An electric aircraft's batteries and electronics sit on one floor in its pod; the yearly need is two. Measure aft from the front face of the battery frame, which is 4 mm thick and has an opening 40.2 mm wide for the floor's nose. A bulkhead's front face stands at 513 mm and is to be located by the floor. Frames with openings 93 mm wide support it at 135, 327 and 501 mm. At the front frame the pod is only about 91 mm wide inside. The drive battery, 65 mm wide and 170 mm long, is centred at 89.5 mm. With a small battery on top it weighs 1.4 kg, and two 20 mm straps hold it at 40 and 155 mm. A circuit board of 62 x 76 mm is centred at 383 mm. Flight load is 3 g.

At 3 g the batteries press with 1.4 × 9.81 × 3 = 41 N. Spread over the first 135 mm span, that gives 0.7 N m and less than 6 MPa in 3 mm plywood, so I laser-cut the tray from that sheet.

It is 88 mm wide, which clears the frames by 2.5 mm a side. The front corners draw in to 76 mm over 30 mm of length, for about 7 mm of room beside the narrowing pod. A tenon 40 mm wide enters the battery frame and holds the nose down without screws. The rear edge ends 0.1 mm short of the bulkhead and so gauges its place.

Four slots of 3 x 24 mm lie along the battery's flanks, so the straps pull straight down. An opening of 36 x 56 mm lies under the board.

The part in CadQuery (millimetres):

```python
"""Tray. y runs aft, with the battery frame's front face at y = -335; z = 0 is the underside."""

import cadquery as cq

GLUE = 0.1  # bond line
FRAME_T = 4
TRAY_T = 3
TRAY_W = 88
BATTERY_FRAME_Y = -335
TRAY_TENON = 40
BATTERY = (65, 170, 60)
STRAP_Y = (-295, -180)
STRAP_W = 20
BOARD_Y = 48
BULKHEAD_YS = (178, 300)
SIDES = {"left": 1, "right": -1}

TRAY_Y, TRAY_END = BATTERY_FRAME_Y + FRAME_T + GLUE, BULKHEAD_YS[0] - GLUE  # it sets the front bulkhead's place
STRAP_X = BATTERY[0] / 2

half = [(TRAY_TENON / 2, BATTERY_FRAME_Y), (TRAY_TENON / 2, TRAY_Y), (38, TRAY_Y), (TRAY_W / 2, TRAY_Y + 30), (TRAY_W / 2, TRAY_END)]
tray = (
    cq.Workplane("XY")
    .polyline(half + [(-x, y) for x, y in half[::-1]])
    .close()
    .extrude(TRAY_T)
    .edges("|Z")
    .filter(lambda e: abs(e.Center().x) > TRAY_TENON / 2 + 1)
    .fillet(3)
    .edges("|Z and <Y")
    .fillet(1)
)

strap_slots = (
    cq.Workplane("XY")
    .pushPoints([(s * (STRAP_X + 1), y) for y in STRAP_Y for s in SIDES.values()])
    .rect(3, STRAP_W + 4)
    .extrude(TRAY_T)
    .edges("|Z")
    .fillet(1.4)
)

board_opening = (
    cq.Workplane("XY")
    .center(0, BOARD_Y)
    .rect(36, 56)
    .extrude(TRAY_T)
    .edges("|Z")
    .fillet(8)
)

result = tray.cut(strap_slots).cut(board_opening)
```
